When a sewer crawler is lowered into a manhole, it hangs from a hinged handle. Design the post that carries the handle's left pivot. From the pivot, with x toward the tail: two M4 threads lie at x = -7 and 21 mm, 29 mm below it, behind a 3 mm side rail. The pivot's sleeve is clamped by an M5 screw against a face 13 mm outboard of the rail. A 4 mm pin on which the handle rests belongs at x = 34, 5.5 mm below. Screw heads on 15 mm washers slide along the rail, 15 mm below the pivot, from x = -59 to 42, and stand 4.4 mm out from it. A gear cover begins 33 mm below the pivot. One post may have to take the full 221 N, lengthwise to the rail. 200 a year, wet.

The post has to stand on the rail and yet let the sliding heads pass behind it. So it has a thick foot and a thin plate, milled from stainless 303 flat bar on both faces.

The foot is 13 mm thick and 8.5 mm high, and fills the distance from rail to sleeve. Above it the plate is 5 mm thick and stands 8 mm off the rail, which leaves 3.6 mm over the heads. The foot's top is 1.5 mm below them. Its underside is 32.5 mm below the pivot, 0.5 mm above the top of the gear cover. With no gap there, a cover that sits slightly high would push the post up, and rub on it when it is drawn off. This leaves 1.25 mm under the screw holes. Button heads, 7.6 mm wide, reach 0.3 mm below the foot, and the cover still passes 0.2 mm under them.

Two 4.5 mm holes take M4 screws through foot and rail. With 221 N at the pivot, the moment on them is 221 x 29 mm = 6.4 N m, or 230 N on each at their 28 mm spacing. Each also takes half of the 221 N directly, 110 N at right angles to that, which makes about 255 N across each screw. The plate has an M5 thread for the pivot screw and a 4 mm press hole for the rest pin. It is 54 mm long, and its upper corners are rounded so that they don't catch a rope.

The model, in CadQuery:

```python
"""Left handle post, placed as on the crawler: the pivot is at x = -97, z = 188, the rail's outer face at y = -41, and outboard is -y."""

import cadquery as cq

CLEAR = {2: 2.4, 2.5: 2.9, 3: 3.4, 4: 4.5, 5: 5.5, 6: 6.6, 8: 9}
HULL_TOP = 155
DECK_TOP = 163
RAIL_Y = 38
RAIL_T = 3
RAIL_SCREW_Z = 159
HANDLE_D = 7
HANDLE_X = -97
HANDLE_Z = 188
POST_Y, POST_T, POST_FRONT, POST_REAR, POST_TOP, POST_SCREWS = 49, 5, -112, -58, 195, (-104, -76)
HANDLE_STOP = (HANDLE_X + 34, HANDLE_Z - HANDLE_D / 2 - 2)

outside = POST_Y + POST_T
inside = RAIL_Y + RAIL_T
foot = HULL_TOP + 0.5  # the gear cover, level with the hull's top, is drawn off under it

post = (
    cq.Workplane("XZ", origin=(0, -inside, 0))
    .polyline([
        (POST_FRONT, foot),
        (POST_REAR, foot),
        (POST_REAR, POST_TOP - 4),
        (HANDLE_X + 14, POST_TOP),
        (POST_FRONT, POST_TOP),
    ])
    .close()
    .extrude(outside - inside)
)
for x, z, r in ((POST_REAR, POST_TOP - 4, 3), (HANDLE_X + 14, POST_TOP, 8), (POST_FRONT, POST_TOP, 6)):
    corner = cq.selectors.NearestToPointSelector((x, -(inside + outside) / 2, z))
    post = post.edges("|Y").edges(corner).fillet(r)

# the slider's washer passes here
post = post.cut(
    cq.Workplane("XY", origin=(POST_FRONT, -POST_Y, DECK_TOP + 1))
    .box(POST_REAR - POST_FRONT, POST_Y - RAIL_Y, POST_TOP - DECK_TOP - 1, centered=False)
)

post = (
    post.copyWorkplane(cq.Workplane("XZ", origin=(0, -outside, 0)))
    .pushPoints([(x, RAIL_SCREW_Z) for x in POST_SCREWS])
    .hole(CLEAR[4])
    .pushPoints([(HANDLE_X, HANDLE_Z)])
    .hole(5)
    .pushPoints([HANDLE_STOP])
    .hole(4)
)

result = post
```
